This piece closes the top of a sample chamber that is wiped with 70% ethanol and lit with 254 nm UV, and it carries the lamp. The chamber is a three-sided stainless liner with 1 mm walls, 500 mm wide outside, with its top edges level. Take the rear wall's outer face and those edges as datum. The front must be closed too, 120 mm forward of the rear wall and down to 58.5 mm below the edges, where a fascia takes over. Two lamp holders hang 85 mm forward, 149.5 mm either side of the middle; each has an 8 mm boss on top and M3 threads 14 mm before and behind it. A ballast sits above, 40 mm forward, on two M3 screws 100 mm apart. The load is about 1 N. Yearly need: 300.

The load is trivial, so UV, ethanol and joining to a stainless liner decide. I use 1 mm stainless 304, laser cut, bent and passivated, which spot-welds to the liner and needs no paint that UV could chalk.

It is a lid. The side and rear flanges hang outside the liner's walls and lap them by 12.5 mm. That gives room for the welds and, but for a small gap at each corner, leaves no straight path for light over the wall's edge. The flanges stop short of the rear corners, so each bends freely and the liner's own corner radius has room.

The front bends down as an apron about 61 mm high, so no separate front panel is needed. Two 8.5 mm holes take the holders' bosses, and six 3.4 mm holes take the screws of holders and ballast. All of them lie in the flat top, well clear of the bends.

CAD program (CadQuery, mm):

```python
"""Roof. x runs from the middle, y to the rear, z up; the liner's rear wall has its outer face at y = 165 and its top edges lie at z = 308.5."""

import cadquery as cq

SIDES = (-1, 1)
CLEAR = {3: 3.4, 4: 4.5, 5: 5.5}
THIN = 1
LEDGE_Z = 250
WALL_X = 249
WALL_Y = 164
APRON_Y = 45
ROOF_Z = 310
LAMP_L = 288
LAMP_Y = 80
HOLDER_X, HOLDER_SCREWS = LAMP_L / 2 + 5.5, [(0, -14), (0, 14)]
BALLAST_AT, BALLAST_SCREWS = (0, 125), [(-50, 0), (50, 0)]


def around(centres, pattern):
    return [(a + u, b + v) for a, b in centres for u, v in pattern]


def bent(plane, left, right, t):
    """The section of a sheet t thick, bent down from the roof to the outer low corners left and right; inside radii are t."""
    (a, a_z), (b, b_z) = left, right
    top = ROOF_Z + t
    r = 2 * t
    return (
        plane.moveTo(a, a_z)
        .lineTo(a, top - r)
        .tangentArcPoint((a + r, top), relative=False)
        .lineTo(b - r, top)
        .tangentArcPoint((b, top - r), relative=False)
        .lineTo(b, b_z)
        .lineTo(b - t, b_z)
        .lineTo(b - t, top - r)
        .tangentArcPoint((b - r, top - t), relative=False)
        .lineTo(a + r, top - t)
        .tangentArcPoint((a + t, top - r), relative=False)
        .lineTo(a + t, a_z)
        .close()
    )


x, y = WALL_X + 2 * THIN, WALL_Y + 2 * THIN
holders = [(s * HOLDER_X, LAMP_Y) for s in SIDES]

front_and_back = bent(
    cq.Workplane("YZ"), (APRON_Y - THIN / 2, LEDGE_Z), (y, ROOF_Z - 14), THIN
).extrude(WALL_X - 1, both=True)
sides = bent(
    cq.Workplane("XZ", origin=(0, WALL_Y - 1, 0)), (-x, ROOF_Z - 14), (x, ROOF_Z - 14), THIN
).extrude(WALL_Y - APRON_Y - 4)

roof = (
    front_and_back.union(sides)
    .copyWorkplane(cq.Workplane("XY", origin=(0, 0, ROOF_Z)))
    .pushPoints(around(holders, HOLDER_SCREWS) + around([BALLAST_AT], BALLAST_SCREWS))
    .circle(CLEAR[3] / 2)
    .cutBlind(THIN)
    .copyWorkplane(cq.Workplane("XY", origin=(0, 0, ROOF_Z)))
    .pushPoints(holders)
    .circle(8.5 / 2)
    .cutBlind(THIN)
)

result = roof
```
